Front half of a low vehicle's drive-over deck; 20 a year. Datum: vehicle centre, x forward, y right, mm.

It lies on 12 mm frame edges inside a hexagonal skirt: sides at y ±515, 120 degree corners at x 627 and 925. The skirt's rolled edge comes 15 inside each corner. The rear half ends at x 67.5.

- M6 frame threads: y ±501 at x 110, 290, 435, 560; x 328 at y 0, ±245; (700, 0); x 110 at y ±90, ±345; along each bow, 14 inside the edge, 105 and 225 either side of its middle
- M12 lifting threads: (365, ±480)
- Antenna plug, 89.4 diameter: (787, 87)
- Switch dishes, 72 diameter: (130, 32), (130, -148)
- Switch panels' M4 screws: x 85, 237 at y ±62, -118, -242
- M8 handles (410, ±150); M8 plug (262, -15)

A tyre may press 15 kN on 200 x 150 anywhere. Largest bay: 360 x 417.

The largest bay decides. I take two crossing strips as wide as the tyre patch, each with half of the 15 kN. In 8 mm plate the worse one sees about 370 MPa. 6061 yields at 275, 7075 at about 500, so it is 7075. It weighs about 16 kg, which two people lift by the screw-in handles.

Laser cutting gives the outline and the large holes. The screw holes are countersunk in a jig, and the plate is then painted. All frame screws lie flush, since a tyre would shear off raised heads. M8 and M4 threads are cut straight into the plate, which is thick enough for them.

The edge stays 1 mm inside the skirt's hexagon and 1 mm off the rear half. Corners have a 130 mm radius, because a sharp one would run into the skirt's rolled edge. The antenna's hole is 90 mm. The switch holes are 76 mm, 2 mm clear of the dishes all round.

The model, in CadQuery:

```python
"""Front deck. Here the nose points to -x, so x is the brief's x with its sign changed; y is the same, and z = 0 is the plate's underside."""

import math
import cadquery as cq

TAN30 = math.tan(math.radians(30))
TIP = 1300
DECK_HALF = 515
SKIRT = 325
SHOULDER = TIP - (DECK_HALF + 2 * SKIRT) * TAN30
SEAM = 2
DECK_T = 8
DECK_R = 130
DECK_SEAM_X = -68
DISC_X = 787
DISC_Y = 87
DISC_HOLE = 90
PANEL_X, PANEL_Y = -145, (0, -180)
PANEL_SCREWS = [(x, y) for x in (-92, 60) for y in (-62, 62)]  # all in the front half, which lifts off with both panels
DISH_AT = (15, 32)
DISH_BODY = 72
HANDLE_X, HANDLE_Y = 410, 150  # plugged threads for screw-in handles
PLATE = 12
FRAME_HALF = 507
FRAME_IN = FRAME_HALF - PLATE
BULKHEAD_X = 328
END_RIB_X = 700
RAIL_Y = (90, 345)
LIFT_X = 365
LIFT_SIDE = 30
SIDE_SCREWS, BOW_SCREWS = (-560, -435, -290, -110, 110, 290, 435, 560), (-225, -105, 105, 225)
BULKHEAD_SCREWS, RAIL_SCREWS, END_RIB_SCREWS = (-245, 0, 245), (-110, -30), (0,)
BRAKE_UNIT = (-230, -15)
RELEASE_X = -32  # its hand release, under a plug in the deck
CLEAR = {6: 6.6, 12: 13.5}
SUNK_HEAD = 2.24  # ISO 10642, times the thread


def hexagon(half):
    """The six corners of the outline that is twice half wide, from the tail round by the right side."""
    shoulder = SHOULDER + (half - DECK_HALF) * TAN30
    tip = shoulder + half * TAN30
    return [(tip, 0), (shoulder, half), (-shoulder, half), (-tip, 0), (-shoulder, -half), (shoulder, -half)]


def on(place, x, y):
    return (place * cq.Location((x, y, 0))).toTuple()[0][:2]


HIPS = hexagon(DECK_HALF)
WALLS = [
    cq.Location(((x0 + x1) / 2, (y0 + y1) / 2, 0), (0, 0, 1), 60 * k - 60)
    for k, ((x0, y0), (x1, y1)) in enumerate(zip(HIPS, HIPS[1:] + HIPS[:1]))
]
SIDES = (1, 4)
WALL_Y = FRAME_HALF - PLATE / 2 - DECK_HALF

LIFTS = [(-LIFT_X, side * (FRAME_IN - LIFT_SIDE / 2)) for side in (-1, 1)]
DECK_PLUGS = [(-HANDLE_X, side * HANDLE_Y) for side in (-1, 1)] + [(BRAKE_UNIT[0] + RELEASE_X, BRAKE_UNIT[1])]
SWITCH_AT = [(PANEL_X + DISH_AT[0], y + DISH_AT[1]) for y in PANEL_Y]
PANEL_HOLES = [(PANEL_X + x, panel_y + y) for panel_y in PANEL_Y for x, y in PANEL_SCREWS]
DECK_SCREWS = [on(WALLS[k], x, WALL_Y) for k in range(6) for x in (SIDE_SCREWS if k in SIDES else BOW_SCREWS)]
DECK_SCREWS += [(-x, y) for x, row in ((BULKHEAD_X, BULKHEAD_SCREWS), (END_RIB_X, END_RIB_SCREWS)) for y in row]
DECK_SCREWS += [(x, side * y) for side in (-1, 1) for y in RAIL_Y for x in RAIL_SCREWS]
FRONT_SCREWS = [p for p in DECK_SCREWS if p[0] < DECK_SEAM_X]

rear = (
    cq.Workplane("XY")
    .box(2 * TIP, 2 * TIP, DECK_T, centered=(False, True, False))
    .translate((DECK_SEAM_X - SEAM / 4, 0, 0))
)

deck = (
    cq.Workplane("XY")
    .polyline(hexagon(DECK_HALF - SEAM / 2))
    .close()
    .extrude(DECK_T)
    .edges("|Z")
    .fillet(DECK_R)
    .cut(rear)
)

deck = (
    deck.faces(">Z").workplane(origin=(0, 0, 0))
    .pushPoints([(-DISC_X, DISC_Y)])
    .hole(DISC_HOLE)
    .faces(">Z").workplane(origin=(0, 0, 0))
    .pushPoints(SWITCH_AT)
    .hole(DISH_BODY + 4)
)

# Countersunk holes for ISO 10642 screws, from the top face
for points, thread in ((FRONT_SCREWS, 6), (LIFTS, 12)):
    deck = (
        deck.faces(">Z").workplane(origin=(0, 0, 0))
        .pushPoints(points)
        .cskHole(CLEAR[thread], SUNK_HEAD * thread, 90)
    )

# Threaded holes
for points, thread in ((DECK_PLUGS, 8), (PANEL_HOLES, 4)):
    deck = deck.faces(">Z").workplane(origin=(0, 0, 0)).pushPoints(points).hole(thread)

result = deck
```
